- Carries the cooling fan in the door of a robot controller, and must let the fan be changed from outside.
- Datum: the fan's centre, on the door's outer face.
- Door: 1.5 mm steel with a 100 x 100 mm opening round the datum, and 2.2 mm pilot holes at (±104, ±56).
- Fan: 92 x 92 x 25 mm, 95 g, with an 88 mm airway and M4 threads at (±41.25, ±41.25). It sits inside the door.
- A wire guard goes in front, on the same four M4 screws.
- Rows of vent slots begin 93 mm above and below the datum. The door's edge is 142 mm to the hinge side.
- Indoor air, light vibration.
- Yearly need: 40.

To come out from the front, the fan has to pass through the door, so it hangs on a plate that is larger than the opening. The 92 mm fan goes through the 100 mm hole with 4 mm to spare on each side.

I make the plate 222 x 126 mm. It overlaps the opening by 61 mm at the sides and 13 mm above and below, and stops 30 mm short of the vent slots. Four 3.4 mm holes lie over the door's pilot holes for thread-forming screws.

The middle has an 88 mm hole, the same as the fan's airway, so the plate doesn't choke it. Four 4.5 mm holes take the screws that clamp guard, plate and fan together.

The load is about 125 g, so 1.5 mm S235 is plenty. It is a flat laser blank, powder coated.

The part in CadQuery (millimetres):

```python
"""Fan plate."""

import cadquery as cq

CLEAR = {3: 3.4, 4: 4.5, 5: 5.5, 6: 6.6, 8: 9, 10: 11, 12: 13.5, 16: 17.5}
CASE_T = 1.5
FAN_PLATE = (222, 126)
FAN_SCREWS = 82.5
FAN_D = 88


def corners(x, y):
    return [(x, y), (-x, y), (-x, -y), (x, -y)]


FAN_PLATE_SPOTS = corners(FAN_PLATE[0] / 2 - 7, FAN_PLATE[1] / 2 - 7)
FAN_SPOTS = corners(FAN_SCREWS / 2, FAN_SCREWS / 2)

plate = (
    cq.Workplane("XY")
    .box(*FAN_PLATE, CASE_T, centered=(True, True, False))
    .edges("|Z")
    .fillet(3)
    .faces(">Z")
    .workplane(origin=(0, 0, 0))
    .hole(FAN_D)
    .pushPoints(FAN_SPOTS)
    .hole(CLEAR[4])
    .pushPoints(FAN_PLATE_SPOTS)
    .hole(CLEAR[3])
)

result = plate
```
